- Backs the coil spring of an outdoor fuse contact and shelters it from rain. It is at the top of the product.
- Datum: centre of the insulator's end face; x outward (upward in service), z along the arm.
- Sits on a copper leaf 38 mm wide whose outer face is at x = 10.5. The steel arm under it is 40 mm wide, from x = 0 to 6, and ends at z = 199. Between arm and leaf lies a copper strap 25 mm wide, from x = 6 to 9.
- Fixed by two M8 bolts at z = 166 and 187.
- The spring, 14 mm across, bears at z = 264 on a face at x = 10.5 and pushes outward with up to 110 N.
- An M5 screw runs through the spring and out past the hood. It tilts a few degrees in the x–z plane as the leaf moves. Its outer nuts, 8 mm across flats, stop on the hood's outer face when the contact is open, so they must not pass through the hood.
- 3,000 a year.

The spring pushes 77 mm beyond the nearest bolt, a moment of 110 N × 77 mm = 8.5 N·m. A flat strip of 1.5 mm sheet, 46 mm wide, would see about 490 MPa and bend for good. Folding its edges into flanges 20 mm deep overall brings the stress down to about 30 MPa with the same sheet, so the part is a channel.

The flanges also close the sides of the spring against rain. They stand 43 mm apart inside, which leaves 1.5 mm on each side of the arm.

Stainless 304 needs no coating that the spring could rub through. The blank is laser-cut and gets two brake bends with a 1.5 mm inside radius, then it is passivated. The bolt holes are 9 mm. The guide screw passes through a 9 × 6 mm slot, long in the direction in which the screw tilts and close across it.

The model, in FreeCAD:

```python
"""Hood."""

import FreeCAD as App
import Part
from FreeCAD import Vector

STANDOFF = 264  # insulator's axis to the spring's
CLEAR = {3: 3.1, 5: 5.5, 8: 9}
ARM_T = 6
ARM_HOLES = (166, 187)
STRAP_T = 3
SEAT = ARM_T + STRAP_T  # outer face of the strap
LEAF_T = 1.5
HOOD_W, HOOD_DEPTH, HOOD_T, HOOD_Z = 46, 20, 1.5, (156, 291)
HOOD_X = SEAT + LEAF_T + HOOD_T
GUIDE_SLOT = (9, 6)

edge = HOOD_X - HOOD_DEPTH


def block(x, width, radius):
    """Block from the hood's open side to x, with the two upright edges there rounded."""
    box = Part.makeBox(x - edge, width, HOOD_Z[1] - HOOD_Z[0], Vector(edge, -width / 2, HOOD_Z[0]))
    corners = [e for e in box.Edges if abs(e.CenterOfMass.x - x) < 1e-4 and e.BoundBox.ZLength > 1]
    return box.makeFillet(radius, corners)


hood = block(HOOD_X, HOOD_W, 2 * HOOD_T).cut(block(HOOD_X - HOOD_T, HOOD_W - 2 * HOOD_T, HOOD_T))

for z in ARM_HOLES:
    hood = hood.cut(Part.makeCylinder(CLEAR[8] / 2, HOOD_X + 1, Vector(0, 0, z), Vector(1, 0, 0)))

length, width = GUIDE_SLOT
r = width / 2
low, high = STANDOFF - length / 2 + r, STANDOFF + length / 2 - r
slot = Part.Wire([
    Part.LineSegment(Vector(0, r, low), Vector(0, r, high)).toShape(),
    Part.Arc(Vector(0, r, high), Vector(0, 0, high + r), Vector(0, -r, high)).toShape(),
    Part.LineSegment(Vector(0, -r, high), Vector(0, -r, low)).toShape(),
    Part.Arc(Vector(0, -r, low), Vector(0, 0, low - r), Vector(0, r, low)).toShape(),
])
hood = hood.cut(Part.Face(slot).extrude(Vector(HOOD_X + 1, 0, 0)))

result = hood
Part.show(result)
```
